A gas spring that helps to lift a robot's arm has one of these eyes at each end. Each joins the spring to a fixed 35 mm pin.

Taking the pin's centre as datum:
- The spring's end face stands 60 mm away. It is 68 mm across at one end and 50 mm at the other, and both have an M24 stud, 22 mm long.
- A lined bush, 39 mm outside and 50 mm long, runs on the pin and is pressed into the eye.
- The narrower of the two places leaves 60.4 mm along the pin, between bronze thrust rings.
- The spring only pushes, with 13 to 22 kN. One eye rocks about 14 degrees; the other swings through 180 degrees at about 105 degrees a second.
- Workshop air with oil mist.

Two go into each robot, so 600 a year.

One shape serves both ends, since the pin, the bush and the stud are the same. At 600 a year I mill it from C45 bar, which needs no forging die.

The eye is 60 mm wide, which leaves 0.2 mm at each thrust ring. Round the 39 mm bore the ring is 92 mm across, so 26.5 mm of steel stands on each side. The bush sees 22 kN / (35 x 50 mm) = 12.6 MPa.

The push should not go through the thread. The shank ends in a flat face 60 mm from the pin, and the spring's end bears on it. At the 50 mm end that is 22 kN on about 1,360 mm², or 16 MPa. The M24 thread only keeps the two together. It is 26.5 mm deep for the 22 mm stud. Its core hole is 35.5 mm deep with a flat floor, which stops 5 mm short of the bore. A 21 mm drill has a point 6.3 mm long, which would break 1.3 mm into the bore if the full diameter went that deep. So the drill's tip stops at 35.5 mm, and an end mill squares the floor. Fillets of 12 mm join the 56 mm shank to the ring.

The part in FreeCAD (millimetres):

```python
"""Gas spring eye, the same at both ends. Z is the pin's axis, and the spring lies toward +X."""

import math

import FreeCAD as App
import Part
from FreeCAD import Vector

RIGHT = Vector(1, 0, 0)
PITCH = {3: 0.5, 4: 0.7, 5: 0.8, 6: 1, 8: 1.25, 10: 1.5, 12: 1.75, 16: 2, 20: 2.5, 24: 3}
TAP_DRILL = {3: 2.5, 4: 3.3, 5: 4.2, 6: 5, 8: 6.8, 10: 8.5, 12: 10.2, 16: 14, 20: 17.5, 24: 21}


def seat(top, d, depth, lead=0.5):
    """An H7 bore with its lead-in."""
    r = d / 2
    bore = Part.makeCylinder(r, depth, Vector(0, 0, top - depth))
    return bore.fuse(Part.makeCone(r, r + lead, lead, Vector(0, 0, top - lead)))


def tapped_hole(x, d, depth):
    """A tapped hole that goes in along -X, with its drilled core three pitches deeper."""
    drilled_depth = depth + 3 * PITCH[d]
    thread = Part.makeCylinder(d / 2, depth, Vector(x - depth, 0, 0), RIGHT)
    core = Part.makeCylinder(TAP_DRILL[d] / 2, drilled_depth, Vector(x - drilled_depth, 0, 0), RIGHT)
    return thread.fuse(core)


EYE_WIDE = 60
EYE_ACROSS = 92
PIN = 35
EYE_SHANK, EYE_NECK, STUD = 60, 56, (24, 22)
BUSH = (PIN, 39, 50)
EYE_BORE = seat(EYE_WIDE / 2, BUSH[1], EYE_WIDE, 1)
EYE_THREAD = tapped_hole(EYE_SHANK, STUD[0], STUD[1] + 4.5)


def eye_outline(z):
    r = EYE_ACROSS / 2
    y = EYE_NECK / 2
    fillet = 12

    # The fillet's centre, and where it meets the neck and the round
    cy = y + fillet
    cx = math.sqrt((r + fillet) ** 2 - cy ** 2)
    angle = math.atan2(cy, cx)
    middle = (angle + 2.5 * math.pi) / 2
    on_neck = Vector(cx, y, z)
    on_fillet = Vector(cx + fillet * math.cos(middle), cy + fillet * math.sin(middle), z)
    on_round = Vector(r * math.cos(angle), r * math.sin(angle), z)

    def across(p):
        return Vector(p.x, -p.y, p.z)

    end = Vector(EYE_SHANK, y, z)
    edges = [
        Part.LineSegment(across(end), end).toShape(),
        Part.LineSegment(end, on_neck).toShape(),
        Part.Arc(on_neck, on_fillet, on_round).toShape(),
        Part.Arc(on_round, Vector(-r, 0, z), across(on_round)).toShape(),
        Part.Arc(across(on_round), across(on_fillet), across(on_neck)).toShape(),
        Part.LineSegment(across(on_neck), across(end)).toShape(),
    ]
    return Part.Face(Part.Wire(edges))


part = eye_outline(-EYE_WIDE / 2).extrude(Vector(0, 0, EYE_WIDE))
part = part.cut(EYE_BORE).cut(EYE_THREAD)

result = part.removeSplitter()
Part.show(result)
```
